- Bolts a robot arm to its stand and holds the arm's first joint. Heights are from the mounting face.
- Stand: four M8 screws on a 170 circle; two 8 mm pins on the same circle, midway between screws.
- Joint: a spigot of 128 comes from above, with its end at 67.5 and 14 engaged. It is held by sixteen radial M5×20 countersunk screws at 74.5, under a rubber band 1.5 thick. The joint's barrel, 152 across, turns above 87.
- A cable connector with an M20×1.5 thread and a flange 30 across enters from one side at a height of 33, and its leads go up through the joint's middle.
- Load: 505 N m, tilting or twisting.
- Dusty hall, IP54. 200 a year.

Apart from the connector and the screws, this is a body of revolution with a large hole in it. I turn it from thick 6061-T6 tube, which saves boring out the core, and at 200 a year needs no pattern.

It flares from 150 at the joint to 196 at the base, which leaves 8.5 mm outside each M8 hole's 4.5 radius. The screws stand on a rim 14 thick, in milled pockets 26 wide that let a key in. Tilting over a diagonal puts 505 / (2 × 0.085) = 3.0 kN on one screw, or 81 MPa in an M8.

The socket for the joint has a wall 9.5 thick under the band. Below its land the bore is 122, open for the leads.

A flat 50 wide is milled at 76.5 from the axis, so that the connector seals on a plane. The corner radii of 8.5 leave 33 truly flat; a cut 44 wide leaves only 27, and the connector's flange of 30 rides up on the radii by 0.13. The flange reaches up to 48, and the flat to 48.6, where it runs out into the flare; milled at 77, it ends at 46.6. The wall behind it is 15.5 thick, all of it thread.

CAD program (CadQuery, mm):

```python
"""Foot."""

import cadquery as cq

SHOULDER_HEIGHT = 177
BAND_T = 1.5
MARK, MARK_ANGLE, MARK_FROM = (2, 0.6), 90, 3  # two dimples face each other across a joint at its zero
RING_KEY = 1.5  # one ring screw stands so many degrees out of step and clocks the joint
RING_SUNK = 0.3  # the ring screws' heads lie under the band
CLEARANCE = {5: 5.5, 8: 9}

# the large joint
D, AXIS, GAP, GRIP = 152, 90, 5.5, 14
SPIGOT, RING_THREAD, SCREWS = 128, 5, 16
NECK_R = D / 2 - 1
BAND_R = NECK_R - BAND_T
SPIGOT_Z = -GAP - GRIP

FOOT_D, FOOT_RIM, FOOT_CIRCLE, FOOT_POCKET, FOOT_DOWEL = 196, 14, 170, 26, 8
FOOT_H = SHOULDER_HEIGHT - AXIS
PLUG_Z, PLUG_X, PLUG_FLAT, PLUG_THREAD = 33, 76.5, 50, 20  # so deep and wide, the flat bears the connector's whole flange of 30
OVER = 0.3  # the cutters start so far outside the surface


def turned(tool, angle):
    return tool.rotate((0, 0, 0), (0, 0, 1), angle)


def radial_cutter(corners, z):
    """A cutter around the x axis at height z, through corners (distance from the joint's axis, radius)."""
    return cq.Workplane("XZ", origin=(0, 0, z)).polyline(corners).close().revolve(360, (0, 0), (1, 0))


# In the coordinates of J1: the mounting face lies at -FOOT_H.
low = -FOOT_H
land = SPIGOT / 2 - 3
part = (
    cq.Workplane("XZ")
    .moveTo(NECK_R, SPIGOT_Z - 6)
    .radiusArc((FOOT_D / 2, low + FOOT_RIM), -62)
    .lineTo(FOOT_D / 2, low + 1)
    .lineTo(FOOT_D / 2 - 1, low)
    .lineTo(land + 11, low)  # the hollow
    .lineTo(land + 11, low + 8)
    .lineTo(land, low + 19)
    .lineTo(land, SPIGOT_Z)
    .lineTo(SPIGOT / 2, SPIGOT_Z)  # the band
    .lineTo(SPIGOT / 2, -GAP - 0.5)
    .lineTo(SPIGOT / 2 + 0.5, -GAP)
    .lineTo(BAND_R - 0.5, -GAP)
    .lineTo(BAND_R, -GAP - 0.5)
    .lineTo(BAND_R, SPIGOT_Z)
    .lineTo(NECK_R, SPIGOT_Z)
    .close()
    .revolve(360, (0, 0), (0, 1))
)

# pockets over the bolts, and the flat for the plug
pockets = (
    cq.Workplane("XY", origin=(0, 0, low + FOOT_RIM))
    .polarArray(FOOT_CIRCLE / 2 + 3 + FOOT_POCKET / 2, 45, 360, 4)
    .slot2D(2 * FOOT_POCKET, FOOT_POCKET)
    .extrude(FOOT_H)
)
flat = (
    cq.Workplane("XY", origin=(-PLUG_X - 20, 0, low + FOOT_RIM))
    .rect(40, PLUG_FLAT)
    .extrude(FOOT_H)
    .edges("|Z")
    .fillet(8.5)
)
part = part.cut(pockets).cut(flat)

# bolts and dowels
bolts = (
    cq.Workplane("XY", origin=(0, 0, low))
    .polarArray(FOOT_CIRCLE / 2, 45, 360, 4)
    .circle(CLEARANCE[8] / 2)
    .extrude(FOOT_RIM + OVER)
)
part = part.cut(bolts)

dowel = (
    cq.Workplane("XZ", origin=(FOOT_CIRCLE / 2, 0, low))
    .polyline([(0, -OVER), (FOOT_DOWEL / 2, -OVER), (FOOT_DOWEL / 2, 10), (0, 10 + 0.3 * FOOT_DOWEL)])
    .close()
    .revolve(360, (0, 0), (0, 1))
)
for angle in (90, 270):
    part = part.cut(turned(dowel, angle))

# the radial screws of the coupling
screw_r = CLEARANCE[RING_THREAD] / 2
sink_r = (2.24 * RING_THREAD + 2 * RING_SUNK) / 2
screw_end = SPIGOT / 2 - 0.5
screw = radial_cutter(
    [
        (BAND_R + OVER, 0),
        (BAND_R + OVER, sink_r),
        (BAND_R, sink_r),
        (BAND_R - (sink_r - screw_r), screw_r),
        (screw_end, screw_r),
        (screw_end, 0),
    ],
    -GAP - GRIP / 2,
)
for k in range(SCREWS):
    part = part.cut(turned(screw, 360 * (k + 0.5) / SCREWS + RING_KEY * (k == 0)))

# the zero mark
mark_d, mark_depth = MARK
mark = radial_cutter(
    [
        (NECK_R + OVER, 0),
        (NECK_R + OVER, mark_d / 2),
        (NECK_R - mark_depth, mark_d / 2),
        (NECK_R - mark_depth - 0.3 * mark_d, 0),
    ],
    SPIGOT_Z - MARK_FROM,
)
part = part.cut(turned(mark, MARK_ANGLE))

# the plug's thread
plug = (
    cq.Workplane("YZ", origin=(-PLUG_X - OVER, 0, PLUG_Z - FOOT_H))
    .circle(PLUG_THREAD / 2)
    .extrude(PLUG_X - SPIGOT / 2 + 4.5 + OVER)
)
part = part.cut(plug)

result = part
```
